Five joints in a loader's arms and bucket plate turn on hardened pins of 29.85 mm, and each needs a bush in a steel eye plate 25 mm thick. The worst joint carries 75 kN while it swings slowly through about 140°, with knocks, mud and grit; grease arrives through a 3 mm hole in the side of the pin, at the middle of the plate's thickness. The eyes can be bored to suit, but to no more than 40 mm, and 300 bushes are needed a year.

On the full 25 mm length the load is 75 kN / (30 × 25) = 100 N/mm², with shocks and little speed. Bronze would be pounded out of shape there, so the bush is 16MnCr5, turned from hollow bar, case hardened, and ground inside and out. The hard skin resists grit and the soft core does not crack when it is pressed in.

The bore is ground to 30.00, 0.15 over the pin. Pressing the bush into its seat closes the bore by about 0.04, which leaves the pin 0.11 of play for grease. The outside is 36.05 for a 36 mm seat, so the bush stays put and the pin does the turning. The 3 mm wall leaves the eye most of its metal.

A groove 4 wide and 0.8 deep runs round the middle of the bore. It meets the pin's grease hole at any angle and spreads the grease all round. With the chamfers it leaves 20 mm of bearing length, at 125 N/mm². The outer edges are chamfered 0.8 to start the bush in its seat.

The part in FreeCAD (millimetres):

```python
"""Pin bush. Hardened and ground, for 100 N/mm2 at the worst joint; its groove takes the grease round the pin."""

import FreeCAD as App
import Part
from FreeCAD import Vector

PRESS = 0.05  # a bush over its seat
SHAFT_D = 40
PIN_D = 30
JAW_PIN_D = 25
BUSH_L = 25
GREASE_GROOVE = (4, 0.8)
SEAT_D = {SHAFT_D: 48, PIN_D: 36, JAW_PIN_D: 31}


def barrel(d, length):
    return Part.makeCylinder(d / 2, length, Vector(0, 0, -length / 2))


def rims(shape, d):
    return [e for e in shape.Edges if isinstance(e.Curve, Part.Circle) and abs(e.Curve.Radius - d / 2) < 1e-6]


def sleeve(outside, bore, length):
    ring = barrel(outside, length).cut(barrel(bore, length))
    ring = ring.makeChamfer(0.8, rims(ring, outside))
    return ring.makeChamfer(0.5, rims(ring, bore))


width, depth = GREASE_GROOVE
bush = sleeve(SEAT_D[PIN_D] + PRESS, PIN_D, BUSH_L)
bush = bush.cut(barrel(PIN_D + 2 * depth, width))

result = bush
Part.show(result)
```
